The rear of a hospital robot needs a removable outer skin over its battery door. Staff take it off by hand, without tools.

- Datum: the floor, and a vertical axis on the robot's centre line, 129 mm behind the wheel axle.
- The neighbouring covers continue one surface: 243 mm from that axis at 190 mm height, drawn in by 15 mm at 140 mm above or below, along a parabola.
- The cover above starts at 294 mm. The side covers start just beyond 216 mm from the centre line. Leave at least 40 mm under it.
- Four sonar heads, 16 mm across, must look out freely. They sit in two pairs, aimed 14° to each side of straight back, 78 mm high, 26 mm apart in each pair, with their faces 232 mm from the axis.
- Four steel brackets stand about 3 mm behind the skin, ready to hold it.
- It is wiped with disinfectant and knocked by furniture.
- 200 a year.

This is a plain curved shell with no load but knocks, and 200 a year can't carry an injection mould. I vacuum form it in 3 mm ABS and paint it.

The tool pulls straight back. At the side edges, 216 mm out, the arc still stands about 27° from the pull at mid height and 18° at the bottom, so it releases easily. The bulge faces the pull, so it makes no undercut.

The side edges are cut parallel to the pull. With that cut alone they run out on the inside in a feather edge of about 26° at mid height and 15° at the bottom, which chips when knocked and can scratch the hands that take the cover off. So before painting, each is sanded back, square to the cut, to a blunt edge 0.5 mm thick, which opens the seam there by 1 to 2 mm.

The shell runs from 45 to 292 mm, which leaves a 2 mm seam under the cover above. Nothing pierces it for fixing: magnets bonded inside can reach the four brackets.

The only openings are four 20 mm holes, drilled level, along each pair's aim. They leave 2 mm round each sonar head. The heads end about 1 mm behind the outer surface, so the skin doesn't stand in their beams.

The part in FreeCAD (millimetres):

```python
"""Door cover.

x points forward from the wheel axle, y to the left and z up from the floor; the brief's axis stands at x = -129.
"""

import math
import FreeCAD as App
import Part
from FreeCAD import Vector

SIDES = (1, -1)  # left, right
NOSE_X, NOSE_R = 100, 225
TAIL_X, TAIL_R = -129, 243
HALF_WIDTH = 245
WAIST_Z, BULGE, BULGE_SPAN = 190, 15, 140
HULL_LEVELS = range(WAIST_Z - 160, WAIST_Z + 161, 80)
SKIRT_Z = 45
SKIN = 3
DOOR_Y, DOOR_TOP = 216, 292  # the battery door's cover
DOOR_EDGE = 0.5  # its side edges are blunted to this thickness
SONAR_ANGLE = 166
SONAR_Z = 78
SONAR_PITCH = 26
SONAR_PORT = 20


def polar(radius, angle, x=0, y=0):
    return x + radius * math.cos(math.radians(angle)), y + radius * math.sin(math.radians(angle))


def flank_centre():
    """Centre of the left flank's arc, which touches the nose and tail arcs."""
    near, far = 0, 5000
    for _ in range(60):
        depth = (near + far) / 2
        to_nose, to_tail = (math.sqrt((depth + HALF_WIDTH - r) ** 2 - depth ** 2) for r in (NOSE_R, TAIL_R))
        near, far = (depth, far) if to_nose + to_tail < NOSE_X - TAIL_X else (near, depth)
    return NOSE_X - to_nose, -depth


def on_oval(angle, inset=0):
    """The point of the oval that faces this way (0 is forward)."""
    x, y = flank_centre()
    nose, tail = (math.degrees(math.atan2(-y, end - x)) for end in (NOSE_X, TAIL_X))
    if abs(angle) <= nose:
        return polar(NOSE_R - inset, angle, NOSE_X)
    if abs(angle) >= tail:
        return polar(TAIL_R - inset, angle, TAIL_X)
    return polar(HALF_WIDTH - y - inset, angle, x, math.copysign(y, -angle))


def oval(inset, z):
    x, y = flank_centre()
    nose, tail = (math.degrees(math.atan2(-y, end - x)) for end in (NOSE_X, TAIL_X))
    edges = []
    for angles in ((-nose, 0, nose), (nose, 90, tail), (tail, 180, -tail), (-tail, -90, -nose)):
        edges.append(Part.Arc(*[Vector(*on_oval(a, inset), z) for a in angles]).toShape())
    return Part.Wire(edges)


def tuck(z):
    """How far the hull lies inside the oval at this height."""
    return BULGE * ((z - WAIST_Z) / BULGE_SPAN) ** 2


def hull(depth):
    """The lower body, to this depth under its surface."""
    return Part.makeLoft([oval(tuck(z) + depth, z) for z in HULL_LEVELS], True, False, False, 8)


def end_cover(half_width, low, high):
    """The hull's tail between two heights."""
    block = Part.makeBox(300, 2 * half_width, high - low, Vector(-400, -half_width, low))
    return block.common(hull(0)).cut(hull(SKIN))


def edge_trim():
    """What is sanded off the side edges: the feather in front of the blunt edge."""
    blunt = [
        Vector(TAIL_X - math.sqrt((TAIL_R - SKIN - tuck(z)) ** 2 - (DOOR_Y - DOOR_EDGE) ** 2), -300, z)
        for z in range(SKIRT_Z - 5, DOOR_TOP + 10, 20)
    ]
    curve = Part.BSplineCurve()
    curve.interpolate(blunt)
    corners = [blunt[-1], Vector(-150, -300, blunt[-1].z), Vector(-150, -300, blunt[0].z), blunt[0]]
    profile = Part.Wire([curve.toShape()] + Part.makePolygon(corners).Edges)
    return Part.Face(profile).extrude(Vector(0, 600, 0))


def sonar_ports():
    ports = []
    for side in SIDES:
        angle = side * SONAR_ANGLE
        outward = Vector(*polar(1, angle), 0)
        across = Vector(*polar(1, angle + 90), 0)
        centre = Vector(*on_oval(angle), SONAR_Z)
        for offset in (-SONAR_PITCH / 2, SONAR_PITCH / 2):
            ports.append(Part.makeCylinder(SONAR_PORT / 2, 20, centre + across * offset - outward * 20, outward))
    return ports


cover = end_cover(DOOR_Y, SKIRT_Z, DOOR_TOP)
cover = cover.cut(edge_trim())
for port in sonar_ports():
    cover = cover.cut(port)

result = cover
Part.show(result)
```
